- Closes the underside of a lantern's roof, carries the lamp socket, and lets the glass cage below be taken off while the wiring stays. One per lantern, 3,000 a year.
- Datum: the vertical axis.
- Above: four roof flanges, reaching from 92.5 mm outwards, each with an M4 nut 100 mm from the axis on the square's centre lines. They turn in from the foot of a skirt 241 mm square.
- Below: four cage lugs, each held up by an M4 screw 66 mm from the axis on the same lines, through a 6.5 mm hole that takes up the cage's scatter. A 16 mm window in each lug clears the head and washer of the roof's screw. Each pulls down with 22 N at worst.
- Roof and cage are weldments; their holes scatter by about 0.75 mm.
- Centre: a threaded lamp pipe, 10.3 mm across, with a 40 mm socket sleeve under the plate.
- Water that gets into the roof must drain clear of a 60 mm lamp and fall through a foot opening 146 mm square.

Two sets of screws make the cage removable by itself, so the plate needs clearance for one set and threads for the other. It is laser-cut from 1.5 mm 5052-H32 aluminium. That is too thin to tap well for M4, so the four holes at 66 mm are 5.4 mm and take clinch nuts.

The holes at 100 mm are 6.5 mm for M4 screws. They float 1.25 mm each way, more than the 0.75 mm scatter. Each screw needs a 12 mm washer: a 7.6 mm button head alone, 0.75 mm off centre, would miss the hole's rim on one side.

At 236 mm square the plate lies under the flanges but stays 2.5 mm back from the skirt's face, so its edge reads as a dark seam. The corners have a 3 mm radius.

Four 3.5 mm drain holes sit 42 mm from the axis. That is 12 mm outside the lamp's radius and well inside the 73 mm half width of the foot, so drops fall free. The centre hole is 10.6 mm, a close fit on the lamp pipe.

The part in CadQuery (millimetres):

```python
"""Inner plate."""

import cadquery as cq

SCREW_AT = 66  # the cage's screws stand over its open foot, in line with a long key
PLATE, PLATE_T, PLATE_SCREW_AT, DRAIN_D, DRAIN_AT = 236, 1.5, 100, 3.5, 42  # inner plate; it drains clear of the lamp
FLOAT_HOLE = 6.5
CLINCH_HOLE = 5.4
SLEEVE_HOLE = 10.6


def plate(length, width, t, radius, holes):
    part = cq.Workplane("XY").rect(length, width).extrude(t).edges("|Z").fillet(radius)
    for d, places in holes:
        cutter = cq.Workplane("XY").pushPoints(places).circle(d / 2).extrude(t)
        part = part.cut(cutter)
    return part


rings = [(FLOAT_HOLE, PLATE_SCREW_AT), (CLINCH_HOLE, SCREW_AT), (DRAIN_D, DRAIN_AT)]

result = plate(
    PLATE,
    PLATE,
    PLATE_T,
    3,
    [(SLEEVE_HOLE, [(0, 0)]), *[(d, [(at, 0), (0, at), (-at, 0), (0, -at)]) for d, at in rings]],
)
```
